Behind the rear panel of an induction heater the cable to the heating head is gripped, so that a tug does not reach its terminals. This is the lower half of the grip. Two water hoses pass the same spot and must stay free to slide.

- Datum: the cable's axis, which lies in the joint between the two halves.
- Cable: 7 mm, soft jacket, 200 V at 1 MHz inside. The upper half is 40 mm wide and 12 mm long along the cable, and flattens it by 0.8 mm.
- Hoses: 6 mm outside, parallel to the cable, 11.5 mm below it and 4.5 mm to either side.
- Support: a steel tongue 25 mm below the axis, with M4 nuts 28 mm apart, in line across the cable. The screws come from above.
- Load: 80 N along the cable.
- Water may drip on it.
- 200 a year.

The block has to hold the cable firmly and let the hoses slide. It is milled from G10, a glass-epoxy laminate that is stiff, bears damp and insulates if the jacket is ever cut through. At 200 a year a mould would not pay.

It measures 40 x 25 x 12 mm. The cable lies in a half-round groove 3.5 mm deep, so half of it stands above the face for the upper half to press on. Two recesses, 2.4 mm wide and 0.6 mm deeper than the groove, let the jacket swell into them. The ribs beside them then hold it by shape as well as by friction.

The hoses run in 6.6 mm holes with 0.6 mm of play. These leave 2.4 mm of wall between them and 4.1 mm up to the recesses.

A pull of 80 N tries to tip the block over its edge, 6 mm from the screws. Each screw holds 80 x 25 / 6 / 2 = 167 N, little for an M4.

The model, in FreeCAD:

```python
"""Clamp block. The lower jaw; the hoses pass freely through it, under the cable.
It is drawn upside down: the cable's axis is z, through the origin, and y points down to the tongue."""

import FreeCAD as App
import Part
from FreeCAD import Vector

CLEAR = {3: 3.4, 4: 4.5, 5: 5.5, 6: 6.6}  # ISO 273 medium
CABLE_D = 7
JAW_T = 12
JAW_RECESS_W, JAW_RECESS_DEEP, JAW_RECESS_PITCH = 2.4, 0.6, 4.8  # two across each groove, into which the jacket swells
JAW_W = 40
JAW_PITCH = 28
CLAMP_DOWN, CABLE_UP, HOSE_GUIDE_D, HOSE_GUIDES = 20, 5, 6.6, [(4.5, -6.5), (-4.5, -6.5)]  # the block's sole, groove and holes, from a line 5 below the cable's axis
JAW_RECESS_L = CABLE_D + 2 * JAW_RECESS_DEEP
BLOCK_GUIDES = [(x, CABLE_UP - y) for x, y in HOSE_GUIDES]
wide = JAW_W
high = CLAMP_DOWN + CABLE_UP
pitch = JAW_PITCH
screw = 4
squeeze = 0
guides = BLOCK_GUIDES


def recess(z):
    """A round-ended slot across the groove, centred at z along the cable."""
    r = JAW_RECESS_W / 2
    x = JAW_RECESS_L / 2 - r
    edges = [
        Part.LineSegment(Vector(-x, 0, z - r), Vector(x, 0, z - r)).toShape(),
        Part.Arc(Vector(x, 0, z - r), Vector(x + r, 0, z), Vector(x, 0, z + r)).toShape(),
        Part.LineSegment(Vector(x, 0, z + r), Vector(-x, 0, z + r)).toShape(),
        Part.Arc(Vector(-x, 0, z + r), Vector(-x - r, 0, z), Vector(-x, 0, z - r)).toShape(),
    ]
    return Part.Face(Part.Wire(edges)).extrude(Vector(0, JAW_RECESS_L / 2 - squeeze, 0))


jaw = Part.makeBox(wide, high, JAW_T, Vector(-wide / 2, 0, -JAW_T / 2))
jaw = jaw.cut(Part.makeCylinder(CABLE_D / 2, JAW_T + 2, Vector(0, -squeeze, -JAW_T / 2 - 1)))
for z in (-JAW_RECESS_PITCH / 2, JAW_RECESS_PITCH / 2):
    jaw = jaw.cut(recess(z))
for x in (-pitch / 2, pitch / 2):
    jaw = jaw.cut(Part.makeCylinder(CLEAR[screw] / 2, high + 2, Vector(x, -1, 0), Vector(0, 1, 0)))
for x, y in guides:
    jaw = jaw.cut(Part.makeCylinder(HOSE_GUIDE_D / 2, JAW_T + 2, Vector(x, y, -JAW_T / 2 - 1)))

result = jaw.removeSplitter()
Part.show(result)
```
